At the end of each arm of a drone sit two motors, one facing up and one facing down. One of these parts is needed per motor, and the pair must grip the arm and open for repairs. Origin where the motors' axis meets the arm's, x pointing outward.
- Arm: tube 28 mm across, 1 mm wall, ending at x = -20, with a 3.2 mm cross hole, top and bottom, at x = -46.
- Motor: flat foot 66 mm across, spigot 24 mm across and 1.5 high, four M4 x 10 screws from inside on a 32 mm circle, 7 mm of thread in the motor.
- Three 3 mm wires leave the motor at radius 26.5, 15° apart, the middle one on x.
- The motor's foot has four curved air slots, 7 mm wide at radius 26.5, 44° between the centres of their ends, on x and every 90° from there. The wires leave through the one on x, where a silicone bush 4 mm thick, half in the foot and half in the mount, holds them off the metal.
- Room inside for one plug per motor, 28 x 20.4 x 8 mm.
- Thrust 69 N and torque 2.3 N m per motor.
- 1,200 a year.

If both halves are the same part, one milling program serves both. So each ear pair is split: clearance holes at y = -21, M3 threads at y = +21. Turn one half over about x and each hole meets a thread.

I mill it from 6061 as a cup 68 mm across and 19 mm high, which leaves 16 mm inside for the plug. The floor is 3 mm, which lets an M4 × 10 use all 7 mm of the motor's thread; the wall is only 1.5 mm.

The tube lies in a 34 mm long saddle and ends against a 2 mm lip. Each half is relieved by 0.3 mm from the saddle to x = 10, so the screws squeeze the tube before the halves meet. An M3 screw at x = -46 enters the tube's hole and stops it from turning or pulling out.

Three curved slots pierce the floor. The wires and their bush use the one on x; the other two overlap the motor's side slots and let air through to the windings.

CAD program (CadQuery, mm):

```python
"""Motor mount."""

import math
import cadquery as cq

CLEAR = {3: 3.4, 4: 4.5, 5: 5.5}
LEAD_IN = 0.5
POCKET_R = 5.5
TUBE_D = 28
MOUNT_D, MOUNT_H, MOUNT_FLOOR, MOUNT_WALL = 68, 19, 3, 1.5
SNOUT_W, SNOUT_END, SADDLE_END, STOP_T, STOP_D = 34, -54, -20, 2, 24
EAR_X, EAR_Y, EAR_D, EAR_H, MOUNT_BLEND = 36, 21, 9, 6, 3.5
MOUNT_KEY_X, SNOUT_BEVEL, SNOUT_BEVEL_L = -46, 8, 16
RELIEF, RELIEF_END = 0.3, 10  # the halves stand apart round the tube, so that the screws squeeze it
MOTOR_PCD = 32
PILOT_D = 24
VENT_R = 26.5
VENT_W = 7
VENT_SPAN = 44


def turned(point, angle):
    """A point of the plane, turned about the origin."""
    c, s = math.cos(math.radians(angle)), math.sin(math.radians(angle))
    return (point[0] * c - point[1] * s, point[0] * s + point[1] * c)


def bolt_circle(diameter):
    return [turned((diameter / 2, 0), 45 + 90 * k) for k in range(4)]


def led_in(d, depth):
    """A flat-bottomed bore with its lead-in, down from z = 0."""
    profile = [(0, 0), (d / 2 + LEAD_IN, 0), (d / 2, -LEAD_IN), (d / 2, -depth), (0, -depth)]
    return cq.Workplane("XZ").polyline(profile).close().revolve(360, (0, 0), (0, 1))


EARS = [(x, y) for y in (-EAR_Y, EAR_Y) for x in (-EAR_X, EAR_X)]


def rounded_block(x, width, depth, height, radius):
    return (
        cq.Workplane("XY")
        .box(width, depth, height, centered=(True, True, False))
        .edges("|Z")
        .fillet(radius)
        .translate((x, 0, 0))
    )


def mount_plan(ears, height):
    plan = cq.Workplane("XY").circle(MOUNT_D / 2).extrude(height)
    plan = plan.union(rounded_block(SNOUT_END / 2, -SNOUT_END, SNOUT_W, height, 1))
    if ears:
        plan = plan.union(rounded_block(-EAR_X / 2, EAR_X + EAR_D, 2 * EAR_Y + EAR_D, height, EAR_D / 2))
        for y in (-EAR_Y, EAR_Y):
            plan = plan.union(
                cq.Workplane("XY")
                .center(EAR_X / 2, y / 2)
                .slot2D(math.hypot(EAR_X, y) + EAR_D, EAR_D, math.degrees(math.atan2(y, EAR_X)))
                .extrude(height)
            )
    return plan.edges("|Z").filter(inside_corner).fillet(MOUNT_BLEND)


def inside_corner(edge):
    """Whether the upright edge is where an arm meets the round body, or an ear meets the snout."""
    c = edge.Center()
    on_rim = abs(math.hypot(c.x, c.y) - MOUNT_D / 2) < 0.01 and abs(c.y) > 1
    at_snout = abs(c.x + EAR_X + EAR_D / 2) < 0.01 and abs(abs(c.y) - SNOUT_W / 2) < 0.01
    return on_rim or at_snout


def mount_cup(height):
    half = (
        cq.Workplane("XY")
        .box(MOUNT_D, MOUNT_D, height, centered=(False, True, False))
        .translate((SADDLE_END + STOP_T, 0, 0))
    )
    return (
        cq.Workplane("XY")
        .circle(MOUNT_D / 2 - MOUNT_WALL)
        .extrude(height)
        .intersect(half)
        .edges("|Z")
        .edges("<X")
        .fillet(POCKET_R)
    )


def vent(angle):
    """One of the curved slots under the windings; the phase wires pass through the one on x."""
    start, end = angle - VENT_SPAN / 2, angle + VENT_SPAN / 2
    inner, outer = VENT_R - VENT_W / 2, VENT_R + VENT_W / 2
    return (
        cq.Workplane("XY")
        .moveTo(*turned((outer, 0), start))
        .threePointArc(turned((outer, 0), angle), turned((outer, 0), end))
        .threePointArc(turned((VENT_R, VENT_W / 2), end), turned((inner, 0), end))
        .threePointArc(turned((inner, 0), angle), turned((inner, 0), start))
        .threePointArc(turned((VENT_R, -VENT_W / 2), start), turned((outer, 0), start))
        .close()
        .extrude(MOUNT_H)
    )


MOUNT_VENTS = (0, 80, -80)


def snout_section():
    """(y, z): the snout's outer edges are bevelled."""
    y, low = SNOUT_W / 2, MOUNT_H - SNOUT_BEVEL
    return [(y, low), (y - SNOUT_BEVEL, MOUNT_H), (SNOUT_BEVEL - y, MOUNT_H), (-y, low)]


def drilled(points, d):
    return cq.Workplane("XY").pushPoints(points).circle(d / 2).extrude(MOUNT_H)


mount = mount_plan(False, MOUNT_H).union(mount_plan(True, EAR_H))
mount = mount.cut(mount_cup(MOUNT_H - MOUNT_FLOOR))
mount = mount.cut(
    cq.Workplane("XY")
    .box(2 * MOUNT_D, 2 * MOUNT_D, RELIEF, centered=(True, True, False))
    .translate((RELIEF_END - MOUNT_D, 0, 0))
)

saddle = [(SNOUT_END, 0), (SNOUT_END, TUBE_D / 2), (SADDLE_END, TUBE_D / 2), (SADDLE_END, STOP_D / 2), (0, STOP_D / 2), (0, 0)]
mount = mount.cut(cq.Workplane("XY").polyline(saddle).close().revolve(360, (0, 0), (1, 0)))

for side, top in (snout_section()[:2], snout_section()[:1:-1]):
    mount = mount.cut(
        cq.Workplane("YZ")
        .workplane(offset=SNOUT_END)
        .polyline([side, top, (side[0], MOUNT_H)])
        .close()
        .extrude(SNOUT_BEVEL_L)
    )

mount = mount.cut(led_in(PILOT_D, MOUNT_FLOOR).translate((0, 0, MOUNT_H)))
for a in MOUNT_VENTS:
    mount = mount.cut(vent(a))
mount = mount.cut(drilled(bolt_circle(MOTOR_PCD), CLEAR[4]))
mount = mount.cut(drilled(EARS[:2], CLEAR[3]))
mount = mount.cut(drilled([(MOUNT_KEY_X, 0), *EARS[2:]], 3))

result = mount
```
